The foot of an air cylinder swings on a 20 mm pin between two steel ears, and 4.7 kN passes through that pin at each lift. From the middle plane, the cylinder's eye reaches 16 mm to each side and the ears' inner faces stand at 30 mm. The ears are 8 mm thick, with ends rounded to 20 mm about the pin. This part fills the space between eye and ear on each side, keeps the eye central and helps to carry the pin. The cylinder's square flange sweeps past 21 mm from the pin's axis. Two per machine make 400 a year.

With nothing in the gap the eye could wander 14 mm either way, and only 8 mm of ear would carry each end of the pin. A turned ring welded inside each ear cures both.

It is 13.6 mm long, so the eye keeps 0.8 mm of side play in all. Together with the ear the pin now has 21.6 mm of hole at each end: 2,360 / (21.6 x 20) = 5.5 MPa, against 15 in the ear alone.

The outside is 32 mm. That leaves a 4 mm ledge on the ear for the weld and 5 mm to the sweeping flange. The 6 mm wall stands the heat of welding.

S235 welds to the ears without trouble. The 20 mm bore is reamed in line with both ears once they are fixed. The program shows that finished size: ring and ears are first bored to 19.5 mm, so that the reamer has metal to cut. All edges have 0.6 mm chamfers, so the pin enters easily.

CAD program (CadQuery, mm):

```python
"""Foot boss. The pin's axis is z; z = 0 is the end beside the eye, 16.4 mm from the middle plane."""

import cadquery as cq

UPRIGHT_W = 60
END_PLAY = 0.8  # between welded ears and along their pins
PIVOT_PIN_D = 20
FOOT_EYE_WIDE = 32  # CA mount of the SU series
FOOT_BOSS_D, FOOT_BOSS_L = 32, (UPRIGHT_W - FOOT_EYE_WIDE - END_PLAY) / 2
od = FOOT_BOSS_D
bore = PIVOT_PIN_D
long = FOOT_BOSS_L
lead = 0.6

result = (
    cq.Workplane("XY")
    .circle(od / 2)
    .circle(bore / 2)
    .extrude(long)
    .faces("<Z or >Z")
    .edges()
    .chamfer(lead)
)
```
